In each leg of a travelling gantry, an upright must join a 25 mm side plate to the cap that carries the cross beam. Datum: x from the gantry's front, y outward from the side plate's outer face, z from the plate's lower edge.

The cap's underside is at z 704 and spans x 3 to 323. Its outer row of M16 screws, with 24 mm heads, enters from below at y 180. Cables rise from below through a cap opening at x 33 to 117, y 13 to 117. A 12 mm pad for a sensor arm goes on the front, with its outer face at x 3. Guide-block screws, an oil distributor and a cable hole need the space below z 200.

Loads at the foot: 7 kN m in the direction of travel. Stiffness matters more than strength. Forty a year.

Cables must run up inside and the leg must resist bending and twist, which points to a closed tube. Rectangular hollow section, 300 x 150 x 10 mm in S355, is sawn to length and welded in. A box made from four plates would add long seams and more distortion.

The 300 mm side lies along the travel, where the moment acts. Its section modulus is 6.6 x 10⁵ mm³, so 7 kN m gives about 11 N/mm²; the size is there for stiffness.

The front face stands at x 15, right for the 12 mm pad. The tube ends at y 150, and the screw heads begin at y 168, leaving 18 mm beside them. Inside, the clear space runs from x 25 to 305 and y 10 to 140, so the whole cable opening lies within it. The length is 494 mm, from z 210 to the cap.

The part in FreeCAD (millimetres):

```python
"""Column. The origin is the middle of its lower end, at x 165, y 75, z 210 from the brief's datum.
COLUMN_Z, BRIDGE_Z and CAP_Z are heights above the floor."""

import FreeCAD as App
import Part
from FreeCAD import Vector

GRIND = 0.5
COLUMN_L = 300
COLUMN_W = 150
COLUMN_WALL = 10
COLUMN_Z = 680
CAP_T = 22 - GRIND
BRIDGE_Z = 1195
CAP_Z = BRIDGE_Z + GRIND - CAP_T


def hollow_section(w, h, wall, length):
    """Rectangular tube, with an outer corner radius of one wall."""
    outer = Part.makeBox(w, h, length, Vector(-w / 2, -h / 2, 0))
    outer = outer.makeFillet(wall, [e for e in outer.Edges if e.BoundBox.ZLength > length / 2])
    inner = Part.makeBox(w - 2 * wall, h - 2 * wall, length, Vector(wall - w / 2, wall - h / 2, 0))
    return outer.cut(inner)


result = hollow_section(COLUMN_L, COLUMN_W, COLUMN_WALL, CAP_Z - COLUMN_Z)
Part.show(result)
```
